A lock's gear motor has its fast gears behind a plate and its slow ones in front. This gear links the two, turning on a fixed Ø1 pin.

Heights in mm from the pad Ø2.2 that it runs on:
- driving pinion: 10 teeth, module 0.2, 20 degrees, shift +0.55, tips Ø2.58, centres 5.0, teeth from -0.2 to 1.4; ratio 4
- another wheel turns below -0.2
- plate from 1.5 to 2.3, with a hole Ø3.2 round the pin
- driven wheel from 3.0 to 4.5: 40 teeth, module 0.2, shift -0.55, tips Ø8.26, centres 5.0; it slides on last, from above
- fixed boss at 4.9

Worst torque is 26 mN m, a blow when the bolt stops. Centres may grow by 0.1 mm at most. Greased for life; 500,000 a year.

The blow gives 26 N at the pinion's 1 mm pitch radius: 26 / (1.5 × 0.2) × 3, or about 260 MPa at the roots. That calls for hardened steel, here 42CrMo4.

The wheel has 40 teeth and is 1.1 mm wide, to fit under the plate. The 10-tooth pinion rises straight from its face and through the hole with 0.3 mm to spare. A hob couldn't run out against the wheel, so both are metal injection moulded as one piece.

A ring pocket, 0.44 mm deep, evens out the wheel's section for sintering and stores grease. The flat back runs on the pad, and the three gates lie outside it in wells 0.3 mm deep. The bore is 1.04 mm, held to -0.02/+0.04 for the sake of the centres. The pinion's free end is chamfered, so the next wheel finds its way on.

The model, in CadQuery:

```python
"""Second cluster. The wheel's flat back runs on the body's pad; the gates lie in wells outside the pad.

z counts from the housing's back face: the pad is at 2.7, and the gear is drawn 0.1 above it, midway in its end play.
"""

import math
import cadquery as cq

BACK_WALL = 1.2
LEAD_IN = 0.3
SMALL_LEAD_IN = 0.1
STAGES = [(0.2, 10, 36, 1.0), (0.2, 10, 40, 1.1), (0.2, 10, 40, 1.5), (0.3, 9, 30, 3.2)]
PRESSURE_ANGLE = 20
SHIFT, PINION_ADDENDUM, TIP_CLEARANCE, BACKLASH = 0.55, 1.45, 0.07, 0.05  # the first two in modules
GAP = 0.3
LONG_PIN = (1.0, 10)
BORE_PLAY = 0.04
CORING_R, CORING_WIDE, CORING_SHARE = 2.7, 1.0, 0.4  # ring pocket that evens a steel wheel's section
GATE_SUNK, GATE_WELL_D = 0.3, 0.9  # each gate lies this far behind the face that runs, and outside it
CLUSTER_GATE_R = 1.6
CLUSTER_GATES = 3
PLATE_T = 0.8
PLATE_SCREW_HEAD_H = 0.4
WHEEL_1_Z = BACK_WALL + GAP
WHEEL_2_Z = WHEEL_1_Z + STAGES[0][3] + GAP
PLATE_Z = WHEEL_2_Z + STAGES[1][3] + GAP
MOTOR_Z = PLATE_Z + PLATE_T
WHEEL_3_Z = MOTOR_Z + PLATE_SCREW_HEAD_H + GAP
WHEEL_4_Z = WHEEL_3_Z + STAGES[2][3] + GAP
PINION_2_TOP = WHEEL_4_Z
CENTRES = [module * (small + large) / 2 for module, small, large, _ in STAGES]


def bore(diameter, mouth, floor, lead_in=LEAD_IN):
    """The room of a hole from the level mouth to the level floor, with its lead-in."""
    r, way = diameter / 2, math.copysign(lead_in, floor - mouth)
    return (
        cq.Workplane("XZ")
        .polyline([(0, mouth), (r + lead_in, mouth), (r, mouth + way), (r, floor), (0, floor)])
        .close()
        .revolve()
    )


def tooth_outline(module, teeth, shift, tip_r, root_r, thinning=0, z=0):
    """Involute teeth with full round roots, the first on +x; shift and thinning are in modules."""
    angle, pitch = math.radians(PRESSURE_ANGLE), 2 * math.pi / teeth
    base_r = module * teeth / 2 * math.cos(angle)
    half = (math.pi / 2 + 2 * shift * math.tan(angle) - thinning) / teeth + math.tan(angle) - angle
    rolls = [math.sqrt((tip_r / base_r) ** 2 - 1) * (k / 7) ** 0.8 for k in range(8)]
    flank = [(base_r * math.hypot(1, roll), half - roll + math.atan(roll)) for roll in rolls]

    def at(r, turn):
        return r * math.cos(turn), r * math.sin(turn)

    outline = cq.Workplane("XY", origin=(0, 0, z)).moveTo(*at(base_r, -half))
    for k in range(teeth):
        mid = k * pitch
        outline = (
            outline.spline([at(r, mid - turn) for r, turn in flank[1:]], includeCurrent=True)
            .threePointArc(at(tip_r, mid), at(tip_r, mid + flank[-1][1]))
            .spline([at(r, mid + turn) for r, turn in flank[-2::-1]], includeCurrent=True)
            .threePointArc(at(root_r, mid + pitch / 2), at(base_r, mid + pitch - half))
        )
    return outline.close()


def tip_radii(stage):
    """Of pinion and wheel; the wheel's tips reach to where the pinion's involute begins."""
    module, small, large, _ = STAGES[stage]
    angle = math.radians(PRESSURE_ANGLE)
    return module * (small / 2 + PINION_ADDENDUM), math.hypot(module * large / 2 * math.cos(angle), CENTRES[stage] * math.sin(angle))


def pinion_teeth(stage, z=0):
    (module, teeth, _, _), (tip_r, mate_r) = STAGES[stage], tip_radii(stage)
    return tooth_outline(module, teeth, SHIFT, tip_r, CENTRES[stage] - mate_r - TIP_CLEARANCE, z=z)


def wheel_teeth(stage, z=0):
    (module, _, teeth, _), (mate_r, tip_r) = STAGES[stage], tip_radii(stage)
    return tooth_outline(module, teeth, -SHIFT, tip_r, CENTRES[stage] - mate_r - TIP_CLEARANCE, BACKLASH / module, z)


def end_chamfer(radius, end, way, size=LEAD_IN):
    """What a chamfer takes off teeth or a shaft of that radius, at the level end, which faces up (way 1) or down (-1)."""
    return (
        cq.Workplane("XZ")
        .polyline([(radius - size, end), (radius + size, end), (radius + size, end - 2 * way * size)])
        .close()
        .revolve()
    )


def gate_wells(radius, count, face_z, deep=GATE_SUNK, diameter=GATE_WELL_D):
    """Wells in a gear's back face, which keep the stubs of its gates below that face."""
    well = cq.Solid.makeCone(diameter / 2, diameter / 2 - deep / 4, deep)
    return (
        cq.Workplane("XY", origin=(0, 0, face_z))
        .polarArray(radius, 0, 360, count)
        .eachpoint(lambda loc: well.moved(loc), True)
    )


def coring(face_z, wide, way=1):
    """The ring pocket in the front face (way 1) or back face (-1) of a wheel of that width."""
    deep = CORING_SHARE * wide
    mouth = CORING_WIDE / 2
    floor = mouth - deep / math.tan(math.radians(80))
    return (
        cq.Workplane("XZ")
        .polyline([
            (CORING_R - mouth, face_z),
            (CORING_R + mouth, face_z),
            (CORING_R + floor, face_z - way * deep),
            (CORING_R - floor, face_z - way * deep),
        ])
        .close()
        .revolve()
    )


def cluster(stage, wheel_z, top):
    """The wheel of one stage with the pinion of the next, whose teeth are chamfered where the next wheel slides on."""
    wheel_top = wheel_z + STAGES[stage][3]
    return (
        wheel_teeth(stage, wheel_z)
        .extrude(wheel_top - wheel_z)
        .union(pinion_teeth(stage + 1, wheel_top).extrude(top - wheel_top))
        .cut(end_chamfer(tip_radii(stage + 1)[0], top, 1))
        .cut(coring(wheel_top, STAGES[stage][3]))
    )


result = (
    cluster(1, WHEEL_2_Z, PINION_2_TOP)
    .cut(gate_wells(CLUSTER_GATE_R, CLUSTER_GATES, WHEEL_2_Z))
    .cut(bore(LONG_PIN[0] + BORE_PLAY, WHEEL_2_Z, PINION_2_TOP, SMALL_LEAD_IN))
)
```
